A pool robot's nose roller is in two halves that can turn against each other at 134 rpm, and their inner ends need a common bearing, 100,000 a year. From the point where the roller's axis crosses the centreline, the halves' cores begin 3 mm to each side with 16 mm sockets free for 8 mm, their brushes begin at 4 mm with fins of 50.3 mm radius, and the pool floor lies 49.8 mm below. The hull curves round the roller at 52.6 mm radius down to the axis's height, drops almost upright from there and turns through an 8 mm round into a flat bottom 29.8 mm below the axis from 61 mm rearward, with two 3.5 mm screw positions 66.8 mm rearward and 7 mm each side; standing the 8 kg robot on its roller puts 40 N upward on this bearing.

Only 8 mm is free between the brushes, so the support is a blade 3.6 mm thick, which leaves 2.2 mm each side. A stub of 15.7 mm enters each core by 7 mm, and raised rings at 2.7 mm from the middle take the end thrust. Acetal lets the cores run on it wet and ungreased.

The blade passes under the hull's edge to a foot 24 mm wide and 4 thick with two screws. A flat foot alone would be weak there, so the blade runs on beneath it as a keel, down to 10 mm above the pool floor. At the hull's edge the moment is 40 x 61 = 2,440 N mm on a modulus of about 89 mm³, which gives 27 MPa. The screws stand only 6 mm behind that edge, so each pulls about 210 N; that is the joint to watch in tests.

It is moulded with its parting on the middle plane. The foot's two screw holes lie square to that pull, so a slide from above the foot forms them. The stubs are cored out to even the walls.

CAD program (FreeCAD, mm):

```python
"""Centre support. A disc between the roller halves with a stub each way, on an arm from the hull's bottom. z = 0 is the centreline, the origin the roller's axis; x runs rearward, y up.
The constants give places in the robot's own axes: x across it, y rearward from its middle, z up from the pool floor."""

import FreeCAD as App
import Part
from FreeCAD import Vector
from math import cos, radians, sin, sqrt, tan

SIDES = (1, -1)  # left, right
SLIM = tan(radians(0.6))  # draft of ribs, bores and long cores
CLEAR_D = 3.9
AXLE_Y, AXLE_Z = 91.5, 80
MODULE = 1.5
RING_TEETH = 84
PINION_TEETH = 20
GEAR_CENTRES = MODULE * (RING_TEETH - PINION_TEETH) / 2
ROLLER_ANGLE = 219
ROLLER_Y, ROLLER_Z = -AXLE_Y + GEAR_CENTRES * cos(radians(ROLLER_ANGLE)), AXLE_Z + GEAR_CENTRES * sin(radians(ROLLER_ANGLE))
PINION_X = 145.5
JOURNAL_D = 16
SLEEVE_R = 33
CORE_X = 3
CORE_L = 127
ROLLER_STUB_D = JOURNAL_D - 2 * (PINION_X - CORE_X - CORE_L) * SLIM  # across the stub's root, 0.3 less than the core's socket at its mouth
SUPPORT_T, SUPPORT_SCREWS = 3.6, ((7, -62), (-7, -62))
SUPPORT_FOOT_Y, SUPPORT_FOOT_HALF, SUPPORT_FOOT_T, SUPPORT_KEEL = (-84, -38), 12, 4, 10
GAP = 0.3
FLOOR_Z = 20
HOLLOW_R = 52.6
Y = Vector(0, 1, 0)
Z = Vector(0, 0, 1)


def post(at, way, d, length, lean=0.0):
    """A round boss or pin, d across at its start, that grows by lean a side for each mm."""
    if lean:
        return Part.makeCone(d / 2, d / 2 + lean * length, length, at, way)
    return Part.makeCylinder(d / 2, length, at, way)


def waisted(at, way, d, half):
    """A bore that two core pins form, d across where they meet."""
    return [post(at, way * s, d, half, SLIM) for s in SIDES]


wall, bottom = HOLLOW_R - 0.5, FLOOR_Z - ROLLER_Z
(start, end), sole, keel = (y - ROLLER_Y for y in SUPPORT_FOOT_Y), bottom - SUPPORT_FOOT_T, bottom - SUPPORT_KEEL

# arm, with a 9 mm fillet between the wall and the foot
low, top, r = -SUPPORT_T / 2, bottom - 0.01, 9
points = [(wall, top + r), (wall, 4), (20, 26), (10, -32), (start, keel), (end - 16, keel), (end - 1, sole + 1), (end - 1, top), (wall + r, top)]
outline = Part.makePolygon([Vector(x, y, low) for x, y in points])
mid = r * (1 - 1 / sqrt(2))
fillet = Part.Arc(Vector(wall + r, top, low), Vector(wall + mid, top + mid, low), Vector(wall, top + r, low)).toShape()
arm = Part.Face(Part.Wire(outline.Edges + [fillet])).extrude(Z * SUPPORT_T)
disc = Part.makeCylinder(SLEEVE_R + 1, SUPPORT_T, Vector(0, 0, low))

# foot
sections = []
for z in (-SUPPORT_FOOT_HALF, 0, SUPPORT_FOOT_HALF):
    inset = abs(z) * SLIM
    x0, x1, y0, y1 = start + inset, end - inset, sole + inset, bottom - inset
    sections.append(Part.makePolygon([Vector(x0, y0, z), Vector(x1, y0, z), Vector(x1, y1, z), Vector(x0, y1, z), Vector(x0, y0, z)]))
foot = Part.makeLoft(sections, True, True)

boss = Part.makeCylinder(JOURNAL_D / 2 + 2, 2 * (CORE_X - GAP), Vector(0, 0, -(CORE_X - GAP)))
stubs = [post(Vector(0, 0, s * (CORE_X - 1)), Z * s, ROLLER_STUB_D, 8, -SLIM) for s in SIDES]
support = disc.fuse(arm).removeSplitter()
support = support.multiFuse([foot, boss] + stubs).removeSplitter()
support = support.makeChamfer(0.6, [e for e in support.Edges if abs(e.CenterOfMass.z) > CORE_X + 6.9 and e.CenterOfMass.x < SLEEVE_R])

bores = waisted(Vector(0, 0, 0), Z, JOURNAL_D - 5.2, 12)
screws = [post(Vector(y - ROLLER_Y, bottom, x), -Y, CLEAR_D, SUPPORT_FOOT_T) for x, y in SUPPORT_SCREWS]
for tool in bores + screws:
    support = support.cut(tool)

result = support
Part.show(result)
```
